This insulator holds the contacts that meet a sensor's pins when its electronics box is pushed on. Measure along the axis from the box's front face; angles are seen from the sensor.

Eight 1.6 mm pins stand on a 23 mm circle at 30, 60, 120, 150, 210, 240, 300 and 330°, tips 11.5 mm in front. Their contacts have 2.9 × 26 mm bodies, 3.1 mm barbs and 1 mm tails to a board 18.5 mm behind. An 8 mm screen tube fills the centre.

A 3 mm key at 90°, centred 6.5 mm in front and reaching in to 15.9 mm from the axis, must engage before the pins. The neck's bore is 40 mm, the carrying sleeve's 39.8 mm. The sleeve's back, 9 mm behind, has M3 threads on a 47 mm circle at 0 and 180°.

The pins at 30 and 60° carry 2.5 MHz RF, the one at 210° about 1 kV; keep 7 mm of creepage from there to 240°. Air at 55 °C. 1,000 a year.

RF and 1 kV in one block call for an insulator with low loss and low leakage, so the socket is turned from PTFE and drilled. The 39.5 mm body leaves 0.15 mm to the sleeve and 0.25 mm to the neck. A 54 × 3 mm flange is screwed to the sleeve's back.

The contacts press into 2.8 mm holes, where their barbs bite. A 3 mm floor behind them, pierced only by 1.2 mm tail holes, takes the push of the pins. The centre hole is 7.9 mm, a press fit on the screen.

The contacts at 210 and 240° are 5.95 mm apart. Sinking them 3 mm from the front makes the path there 5.95 − 2.8 + 6 = 9.2 mm. At the back, a slot 1.5 mm deep between 210 and 240° gives 5.95 − 1.2 + 3 = 7.8 mm.

The body reaches 20 mm forward. The key therefore enters its 3.1 mm keyway 15 mm before the end of travel, and the pins enter their holes only at 8.5 mm.

The model, in build123d:

```python
"""Socket."""

from math import cos, radians, sin
from build123d import *

PIN_R = 11.5
PINS = {"RFA": 30, "RFB": 60, "TP": 120, "FOCUS": 150, "HV": 210, "FIL-": 240, "FIL+": 300, "ANODE": 330}
FRONT_T = 3
M3_HOLE = 3.4
SLEEVE_T = 6
SOCKET_D, SOCKET_X, SOCKET_FLANGE_D, SOCKET_FLANGE_T, SOCKET_SCREW_R = 39.5, 20, 54, 3, 23.5
KEYWAY_W = 3.1
KEYWAY_DEPTH = 4.3
KEYWAY_END = 3
CONTACT_HOLE = 2.8
TAIL_HOLE = 1.2
CONTACT_SUNK = 3
SCREEN_D = 8
PTFE_GRIP = 0.1
CREEP_SLOT = (8, 1)
CREEP_SLOT_AT = 315
SLEEVE_BACK = -FRONT_T - SLEEVE_T
SOCKET_BACK = SLEEVE_BACK - SOCKET_FLANGE_T
CUT = Mode.SUBTRACT
STANDING = (Align.CENTER, Align.CENTER, Align.MIN)


def polar(r, angle):
    return r * cos(radians(angle)), r * sin(radians(angle))


def around(r, angles, z=0):
    """Places on a circle, pointing along its axis."""
    return [Rot(0, 0, a) * Pos(r, 0, z) for a in angles]


def pins(*nets):
    return [polar(PIN_R, PINS[net]) for net in nets or PINS]


def shaft(d, z0, z1, mode=Mode.ADD):
    with Locations((0, 0, min(z0, z1))):
        Cylinder(d / 2, abs(z1 - z0), align=STANDING, mode=mode)


def bore(d, z0, z1):
    shaft(d, z0, z1, CUT)


def rims(part, d, *heights):
    """The round edges of one diameter at the given heights."""
    return [e for e in part.edges().filter_by(GeomType.CIRCLE)
            if abs(2 * e.radius - d) < 1e-3 and any(abs(e.arc_center.Z - z) < 1e-3 for z in heights)]


with BuildPart() as socket:
    shaft(SOCKET_FLANGE_D, SOCKET_BACK, SLEEVE_BACK)
    shaft(SOCKET_D, SLEEVE_BACK, SOCKET_X)
    chamfer(rims(socket, SOCKET_D, SOCKET_X), 1)
    Hole((SCREEN_D - PTFE_GRIP) / 2)
    with Locations(pins()):
        Hole(TAIL_HOLE / 2)
        bore(CONTACT_HOLE, SOCKET_BACK + CONTACT_SUNK, SOCKET_X)
    with BuildSketch(Plane.XY.offset(SOCKET_BACK)), Locations(around(PIN_R, [180 - CREEP_SLOT_AT])):
        SlotOverall(*CREEP_SLOT)
    extrude(amount=CONTACT_SUNK / 2, mode=CUT)
    with Locations(around(SOCKET_SCREW_R, (0, 180))):
        Hole(M3_HOLE / 2)
    with BuildSketch(Plane.XZ.offset(-SOCKET_D / 2)), Locations((0, SOCKET_X)):
        SlotCenterToCenter(2 * (SOCKET_X - KEYWAY_END), KEYWAY_W, rotation=90)
    extrude(amount=KEYWAY_DEPTH, both=True, mode=CUT)

result = socket.part
```
